Close the rear bay of a machine's base where the mains cord comes in. The bay is 430 mm wide and 250 mm high between 30 mm square frame members, and the panel stays there for good. Seen from behind and measured from the bay's centre, a cable clamp sits 85 mm to the left and 95 mm up, on two M5 screws 140 mm apart. The cord needs an M25 gland, and an M6 earth stud belongs near it. Warm air from an inverter must get out, drips should not run in, and apart from the gland and cord nothing may stand proud of the frame's back. Yearly need: 200.

Air, cord and earth share one flat panel of 304 sheet, 1.5 mm thick. It measures 429.6 × 249.6 mm, which leaves 0.2 mm all round for welding into the bay.

Fifteen louvres, three across and five high, let the air out under hoods that shed drips. Each is 42 × 12 mm and stands 5 mm proud. The panel is therefore set 5 mm inside the frame's face, and the hoods end flush with it. Punching suits this: one louvre tool and a few round punches make everything from a sheared blank.

The louvres keep to the middle, within 117 mm of the centre line. That frees the left edge for the 25.2 mm gland hole, 175 mm out and 40 mm down, with the 6.6 mm earth hole 90 mm above it. The clamp's two 5.5 mm holes lie above the louvres.

CAD program (FreeCAD, mm):

```python
"""Supply panel."""

import FreeCAD as App
import Part
from FreeCAD import Vector

SHEET = 1.5
WELD_GAP = 0.2
CLEAR = {3: 3.4, 4: 4.5, 5: 5.5, 6: 6.6, 8: 9, 10: 11, 14: 15.5}  # holes for screws
LENGTH = 1400
HEIGHT = 310
TUBE = 30
BAY_H = HEIGHT - 2 * TUBE
POST_X = (TUBE / 2, 925, LENGTH - TUBE / 2)
BAY_W = [b - a - TUBE for a, b in zip(POST_X, POST_X[1:])]
BAY_X = [(a + b) / 2 for a, b in zip(POST_X, POST_X[1:])]
BAY_Z = -HEIGHT / 2
LOUVRE, LOUVRE_PITCH, LOUVRE_COUNT = (42, 12, 5), (96, 32), (3, 5)
GLAND_AT, GLAND_HOLE, EARTH_AT = (-175, -40), 25.2, (-175, 50)
LOOM_X = 1240
LOOM_Z = (-60, 200)
LOOM_SCREWS = 140

loom_x, loom_y = BAY_X[1] - LOOM_X, LOOM_Z[0] - BAY_Z
blank_l, blank_h = BAY_W[1] - 2 * WELD_GAP, BAY_H - 2 * WELD_GAP
blank = Part.makeBox(blank_l, blank_h, SHEET, Vector(-blank_l / 2, -blank_h / 2, -SHEET))
holes = [
    ((loom_x - LOOM_SCREWS / 2, loom_y), CLEAR[5]),
    ((loom_x + LOOM_SCREWS / 2, loom_y), CLEAR[5]),
    (GLAND_AT, GLAND_HOLE),
    (EARTH_AT, CLEAR[6]),
]
for (x, y), diameter in holes:
    blank = blank.cut(Part.makeCylinder(diameter / 2, SHEET, Vector(x, y, -SHEET)))

length, width, high = LOUVRE
ends = Part.Face(Part.makePolygon([
    Vector(-length / 2, -width, 0),
    Vector(length / 2, -width, 0),
    Vector(length / 2 - high, -width, high),
    Vector(-length / 2 + high, -width, high),
    Vector(-length / 2, -width, 0),
])).extrude(Vector(0, 2 * width, 0))
hood = Part.Face(Part.makePolygon([
    Vector(-length / 2, -width / 2, 0),
    Vector(-length / 2, width / 2, 0),
    Vector(-length / 2, -width / 2, high),
    Vector(-length / 2, -width / 2, 0),
])).extrude(Vector(length, 0, 0)).common(ends)
hoods = [
    hood.translated(Vector(
        (i - (LOUVRE_COUNT[0] - 1) / 2) * LOUVRE_PITCH[0],
        (j - (LOUVRE_COUNT[1] - 1) / 2) * LOUVRE_PITCH[1],
        0,
    ))
    for i in range(LOUVRE_COUNT[0])
    for j in range(LOUVRE_COUNT[1])
]

result = blank.fuse(hoods).cut([h.translated(Vector(0, 0, -SHEET)) for h in hoods]).removeSplitter()
Part.show(result)
```
